The control housing of a high-voltage breaker stands in a window of the steel front shield. Beside the housing a 5 mm slit stays open toward live parts. One part on each side has to shut it.

Sizes in mm, from the centreline (x) and the floor (z):

- Window's edge: x = 279, top at z = 1331. Shield: 3 thick, painted after welding.
- Housing's side: x = 274. It is pushed in from the front and mustn't scrape.
- Behind the shield there is 5 of depth before the frame's rails.
- In front, a guard covers the slit up to z = 931 and a filler plate covers it from z = 1312.
- Behind the shield, a bolt's washer at x = 295 reaches up to z = 915.
- No load but handling.
- The same piece should serve both sides, 300 a year.

A flat strip behind the shield is enough, since the slit is straight and carries no load. It measures 30 x 410 mm and is laser cut from 3 mm S235, like the sheet that it is spot welded to. Being a plain rectangle, it fits left and right.

Its inner edge was planned at x = 274.5, half a millimetre outside the housing's side. That is too close: the folded housing, 548 wide, may come out 0.8 wider, which takes 0.4 on each side, and the paint on both parts takes about 0.2 more, so it could scrape. The strip must be welded on 1 mm further out, with its edge at x = 275.5. The seam of 1.5 mm then also allows for placing the strip, and still keeps fingers out. The other 26.5 mm of its width lap behind the shield and give the spot welds a broad land.

The thickness comes from the depth available: 3 mm leaves 2 mm before the rails.

The strip runs from z = 921 to 1331. At the bottom it laps 10 mm behind the guard's edge and still clears the bolt's washer by 6 mm. At the top it ends level with the window, 19 mm above the filler's lower edge, so no opening is left at either end.

CAD program (CadQuery, mm):

```python
"""Window strip. Shuts the slit beside the control housing.
x = 0 is the strip's own middle, not the breaker's centreline; y = 0 is the shield's front face and z = 0 the floor."""

import cadquery as cq

SHIELD_T = 3
STRIP_WIDTH = 30
GUARD_Z = (651, 931)
HOUSING_Z = (786, 1311)

bottom = GUARD_Z[1] - 10
top = HOUSING_Z[1] + 20

result = (
    cq.Workplane("XY", origin=(0, 1.5 * SHIELD_T, bottom))
    .rect(STRIP_WIDTH, SHIELD_T)
    .extrude(top - bottom)
)
```
